A toy drone's battery lies in a belly bay, and its owner opens the bay by hand, without tools, before every charge. Design the door; 100,000 a year. Measure x back from the hinge's axis and z up from the belly.

- The hinge pin is 1.9 mm, at z = 2.5, between bearings 26.4 mm apart. The door swings 100 degrees, until it meets the belly's edge 3 mm in front of the axis, and may be pushed by hand when open.
- The bay is 26.4 mm wide and its rear wall stands at x = 66.2. A ledge there has its top at z = 3, with a fingernail notch below it. In each rear corner a stop 1.5 mm square reaches down to z = 1, and the door shuts against it.
- A bridge crosses at x = 6 to 9, its underside at z = 2.2.
- The pack's underside is at z = 4.2. A 12 x 16 x 4 mm foam pad on the door, at x = 34, presses it up.
- A connector lies at x = 52 to 59, down to z = 1.
- Near the rear wall, 5 mm either side of centre is clear up to z = 16.
- It should open at a few newtons and stay shut in a bump.

The connector leaves only 1 mm for the door at its rear, while a hand's push on the open door bends it most at the hinge. So the plate is 1 mm thick at the latch end and grows to 2 mm toward the hinge, just under the bridge. Two ribs stiffen it across, below the pack.

The door and its spring are one ABS moulding. The latch is a hairpin 8 mm wide and 1.5 mm thick that rises to 14.8 mm and comes back down, with a barb over the ledge. Both legs and the bend flex, so it yields at about half the force of one straight leg of that height. I estimate 3 N at the tip, to be tested.

The pin runs in two 5 mm knuckles with 2.15 mm bores. Between them it lies in an open groove, so short side pins can core the knuckles.

The part in CadQuery (millimetres):

```python
"""Battery door. It thickens toward the hinge, to bear a hand's push when it stands open against its stop.

Here x = 0 lies 34.2 mm behind the hinge's axis; z = 0 is the belly."""

import math
import cadquery as cq

BOSS_DRAFT = 1
PIN_DRAFT = 0.6
RIB_T = 1
LEAD_IN = 0.3
BAY_REAR = 32
BAY_HALF = 13.2
BRIDGE_TOP = 3.2
HINGE_X = -34.2
HINGE_R = 2.5
KNUCKLE_W = 5
KNUCKLE_BORE = 2.15
DOOR_T, DOOR_ROOT_T, DOOR_TAPER_X, DOOR_PLAY, DOOR_RIBS_X = 1, 2, (17.5, -16.5), 0.2, (-10, 10)
LATCH_W = 8
LATCH_T = 1.5
LATCH_X = 28.6
LATCH_Z = 12.5
LATCH_R = 2.3
LEDGE_Z = 3
BARB = 0.8
NAIL_L = 2.3


def slope(degrees):
    return math.tan(math.radians(degrees))


def mix(a, b, t):
    return tuple(p + (q - p) * t for p, q in zip(a, b))


def lead_in(d, mouth, way, depth=LEAD_IN):
    """A chamfer at the mouth of a hole along the hinge that runs toward +y (way 1) or -y (-1)."""
    return cq.Workplane(obj=cq.Solid.makeCone(
        d / 2 + depth * 0.6, d / 2 - 0.02, depth, cq.Vector(HINGE_X, mouth, HINGE_R), cq.Vector(0, way, 0)))


def pad(x0, x1, y0, y1, root, tip, draft=BOSS_DRAFT):
    """A block or pocket along z: these sizes at its root, and narrower by the draft at its tip."""
    less = abs(tip - root) * slope(draft)
    return (
        cq.Workplane("XY", origin=((x0 + x1) / 2, (y0 + y1) / 2, root))
        .rect(x1 - x0, y1 - y0)
        .workplane(offset=tip - root)
        .rect(x1 - x0 - 2 * less, y1 - y0 - 2 * less)
        .loft(ruled=True)
    )


DOOR_HALF, DOOR_END, LATCH_ROOT = BAY_HALF - DOOR_PLAY - 0.1, BAY_REAR - DOOR_PLAY, LATCH_X - LATCH_R - 0.5
DOOR_TAPER = tuple(zip(DOOR_TAPER_X, (DOOR_T, DOOR_ROOT_T)))


def latch_flanks():
    return pad(LATCH_ROOT - 1, BAY_REAR + NAIL_L, -LATCH_W / 2, LATCH_W / 2, 0, LATCH_Z + LATCH_R + 1, draft=PIN_DRAFT)


def latch():
    """A hairpin spring with a barb on its free leg. About 3 N at its tip free it."""
    inner, outer, barb_z = LATCH_R - LATCH_T, (LATCH_X + LATCH_R, LATCH_Z), LEDGE_Z + DOOR_PLAY
    return (
        cq.Workplane("XZ")
        .moveTo(LATCH_X - LATCH_R, LATCH_Z)
        .lineTo(LATCH_ROOT, 0)
        .lineTo(LATCH_ROOT + LATCH_T, 0)
        .lineTo(LATCH_X - inner, LATCH_Z)
        .threePointArc((LATCH_X, LATCH_Z + inner), (LATCH_X + inner, LATCH_Z))
        .lineTo(DOOR_END - LATCH_T, 0)
        .lineTo(DOOR_END, 0)
        .lineTo(DOOR_END - 0.1, barb_z)
        .lineTo(BAY_REAR + BARB, barb_z)
        .lineTo(BAY_REAR + BARB, barb_z + 0.5)
        .lineTo(*mix((DOOR_END, 0), outer, 0.55))
        .lineTo(*outer)
        .threePointArc((LATCH_X, LATCH_Z + LATCH_R), (LATCH_X - LATCH_R, LATCH_Z))
        .close()
        .extrude(LATCH_W, both=True)
        .intersect(latch_flanks())
    )


profile = (
    cq.Sketch()
    .polygon([(HINGE_X, 0), (DOOR_END - DOOR_PLAY, 0), (DOOR_END - DOOR_PLAY, DOOR_T), *DOOR_TAPER,
              (HINGE_X + 2 * HINGE_R, DOOR_ROOT_T), (HINGE_X, 2 * HINGE_R - 1), (HINGE_X, 0)])
    .push([(HINGE_X, HINGE_R)])
    .circle(HINGE_R)
    .reset()
    .clean()
)
door = cq.Workplane("XZ").placeSketch(profile).extrude(DOOR_HALF, both=True)

# The pin runs in two knuckles, and in an open groove between them
door = door.cut(
    cq.Workplane("XZ", origin=(HINGE_X, 0, HINGE_R)).circle(KNUCKLE_BORE / 2).extrude(BAY_HALF, both=True)
)
for k in (1, -1):
    door = door.cut(lead_in(KNUCKLE_BORE, -k * DOOR_HALF, k))
door = door.cut(
    pad(HINGE_X - KNUCKLE_BORE / 2 - 0.1, HINGE_X + KNUCKLE_BORE / 2 + 0.1, KNUCKLE_W - DOOR_HALF, DOOR_HALF - KNUCKLE_W,
        2 * HINGE_R, HINGE_R - KNUCKLE_BORE / 2 - 0.05)
)
for x in DOOR_RIBS_X:  # under the cell
    door = door.union(pad(x - RIB_T / 2, x + RIB_T / 2, -DOOR_HALF + 1, DOOR_HALF - 1, DOOR_T / 2, BRIDGE_TOP))
door = door.cut(pad(LATCH_ROOT + 0.3, DOOR_END + 1, -LATCH_W / 2 - 1, LATCH_W / 2 + 1, -1, DOOR_T + 1, draft=0))
door = door.union(latch())

result = door
```
